We need one wafer of a control terminal row, 84,000 a year. Wafers stand side by side at 9.7 mm pitch. Datum: x from the wafer's middle, y rearward from the row's front, z up from its foot. A screw block sits on top at z 24.5 and a steel beam stands behind at y 44. Two 4 mm rods run through the row at y 7 and 37, z 12.5.

Two bronze strips, 0.6 thick and 2.2 wide, pass down through each wafer, with front faces at y 14 (x -3.5 to -1.3) and y 28 (x 1.35 to 3.55). Each has a lug that reaches 1.2 further toward the middle, at z 2.5 to 5.5. Contact pressure pushes each strip up with about 2 N. A marking strip, 0.5 thick, lies on the front from z 1.7 to 20.3. Live 220 V blades slide under the foot, as far as y -14; fingers from above must not reach them. With the breaker at TEST, the edge of its cover lies at y -22.

The wafer must insulate two strips, hold them down and cover the blades. At 84,000 a year it is injection-moulded, in flame-retardant PA6-GF30.

I part the mould along a 2 mm web in the middle, so everything opens to one side or the other without slides. One strip slides in from the left and one from the right, into slits about 3.5 deep and 1.2 wide at the mouth. A deeper notch in each slit takes the strip's lug and holds it against the 2 N.

Pockets on both sides of the web leave 1.8 mm walls at top and bottom, and solid lands round the slits. Bosses of 7.4 surround the 4.1 mm rod holes, with ribs beside them. The marking strip gets a recess 0.5 deep. At the foot, eaves 1.5 thick run forward to y -15, 1 mm past the live blades. Next to each other the eaves form a closed roof.

CAD program (CadQuery, mm):

```python
"""Terminal housing. One wafer of the row; a strip slides into the slit on each side. Its eaves cover the blades as long as they are live, and leave 7 to the cover at TEST.
Here the row's front lies at y 62 and the wafer's foot at z 395.5; x runs from the wafer's middle."""

import math

import cadquery as cq


def grown(ends, by):
    return (ends[0] - by, ends[1] + by)


DRAFT = 0.5
WAY_PITCH = 9.7
ROW_Y, HOUSING_Z, MARKING_Z, MARKING_T = (62, 106), (395.5, 420), (397, 416), 0.5
TIERS = ((76, 435), (90, 451.5))  # face of the strip and height of its screw
STRIP_T = 0.6
STRIP_HEAD = 7
STRIP_SHANK = 2.2
STRIP_LUGS, STRIP_LUG_Z = (1.2, -1.2), (398, 401)  # each tier's lug points to the middle of its wafer
ROW_RODS = [(69, 408), (99, 408)]
EAVES_Y = 47
SHANK_OFF = (STRIP_HEAD - STRIP_SHANK) / 2

half, (front, rear) = WAY_PITCH / 2, ROW_Y
(low_y, _), (high_y, _) = TIERS
depth = half - 1  # of the pockets


def rim(inset):
    """Side view of the housing with its eaves and marking recess, drawn in by the draft."""
    bottom, top = HOUSING_Z[0] + inset, HOUSING_Z[1] - inset
    eaves_top, marking_top = MARKING_Z[0] - inset, MARKING_Z[1] + inset
    return [
        (EAVES_Y + inset, bottom),
        (rear - inset, bottom),
        (rear - inset, top),
        (front + inset, top),
        (front + inset, marking_top),
        (front + MARKING_T + inset, marking_top),
        (front + MARKING_T + inset, eaves_top),
        (EAVES_Y + inset, eaves_top),
    ]


def rib(y, z):
    """Boss and web around a rod; they thicken toward the floor of the pocket."""
    inset = depth * math.tan(math.radians(DRAFT))
    boss = (
        cq.Workplane("YZ", origin=(-half, y, z))
        .circle(7.4 / 2)
        .workplane(offset=depth)
        .circle(7.4 / 2 + inset)
        .loft()
    )
    web = (
        cq.Workplane("YZ", origin=(-half, y, z))
        .rect(14, 2)
        .workplane(offset=depth)
        .rect(14, 2 + 2 * inset)
        .loft()
    )
    return boss.union(web)


# One half of the wafer, from its side face to the middle
body = (
    cq.Workplane("YZ", origin=(-half, 0, 0))
    .polyline(rim(half * math.tan(math.radians(DRAFT))))
    .close()
    .workplane(offset=half)
    .polyline(rim(0))
    .close()
    .loft(ruled=True)
)

ribs = rib(*ROW_RODS[0]).union(rib(*ROW_RODS[1]))
z0, z1 = grown(HOUSING_Z, -1.8)
for y0, y1 in ((front + 2.3, low_y - 1.8), (low_y + 2.4, high_y - 1.8), (high_y + 2.4, rear - 1.8)):
    pocket = (
        cq.Workplane("YZ", origin=(-half, (y0 + y1) / 2, (z0 + z1) / 2))
        .sketch()
        .rect(y1 - y0, z1 - z0)
        .vertices()
        .fillet(0.8)
        .finalize()
        .extrude(depth, taper=DRAFT)
    )
    body = body.cut(pocket.cut(ribs))

bevel = (
    cq.Workplane("XY", origin=(0, 0, MARKING_Z[0] + 1))
    .polyline([(-half, front), (-half + 0.45, front), (-half, front + 0.45)])
    .close()
    .extrude(HOUSING_Z[1] - MARKING_Z[0] - 1)
)
body = body.cut(bevel).mirror("YZ", union=True)

# Slits for the strips and their lugs
for (y, _), lug, (mouth, bottom) in zip(
    TIERS, STRIP_LUGS, ((-half, STRIP_SHANK / 2 - SHANK_OFF), (half, half - STRIP_HEAD / 2))
):
    for (z0, z1), end in ((grown(HOUSING_Z, 2), bottom), (grown(STRIP_LUG_Z, 0.3), bottom + lug)):
        plane = cq.Plane(
            origin=(mouth, y + STRIP_T / 2, (z0 + z1) / 2),
            xDir=(0, 1, 0),
            normal=(1 if end > mouth else -1, 0, 0),
        )
        body = body.cut(cq.Workplane(plane).rect(1.2, z1 - z0).extrude(abs(end - mouth), taper=3))

rods = cq.Workplane("YZ").pushPoints(ROW_RODS).circle(4.1 / 2).extrude(WAY_PITCH, both=True)

result = body.cut(rods)
```
